- Keeps hair and grit out of the plain bearing of a robot's side brush. Datum: top face of the brush hub, z up (mm).
- Shaft: 7.7 diameter, turning at 150 rpm with the hub. Below the hub's top it becomes a 5.5 square, its corners rounded by 0.8, so 7.1 across them.
- Hub: a flat landing 13 across.
- Robot's underside: at z 0.8, with a 12.8 hole. The bearing's end, 12.1 across, lies 0.3 up inside that hole.
- The hub can drop by 0.1 and lift by 0.3 as the floor pushes on the brush.
- Drag must stay small beside the brush's 0.03 N·m.
- Slipped on from below before the brush; replaced with it.
- Damp dust. 100,000 a year.

The gap changes between 0.5 and 0.9 mm as the brush rises and falls. A hard washer would either jam or leave a slit. Felt gives way, holds fine dust in its fibres and drags little.

It is 1 mm thick. Felt of 0.8 mm would just fill the gap at rest, but when the brush drops, the gap is 0.9 mm, and a slit of 0.1 mm would stay open, enough for a hair. At 1 mm it still fills that gap, and is pressed lightly at rest. When the floor lifts the brush and the gap is 0.5 mm, it is squeezed to half only at the edge of the hole, as the bearing's end lies 0.3 mm further up.

The bore is 7.45 mm, about 0.27 under the shaft. The washer grips the shaft, turns with it, and stays in place while the brush is fitted. It still passes easily over the square.

The outside is 14.5 mm. That laps 0.85 mm over the edge of the hole all round, and so covers both the shaft's own gap and the ring between bearing and hole.

A plain ring like this is cut from sheet on a steel-rule die, many at a stroke.

The part in CadQuery (millimetres):

```python
"""Felt washer."""

import cadquery as cq

SIDE_SHAFT_D = 8

t = 1  # before it is squeezed; the gap opens to 0.9 when the brush drops

result = (
    cq.Workplane("XY")
    .circle((SIDE_SHAFT_D + 6.5) / 2)
    .circle((SIDE_SHAFT_D - 0.55) / 2)
    .extrude(t)
)
```
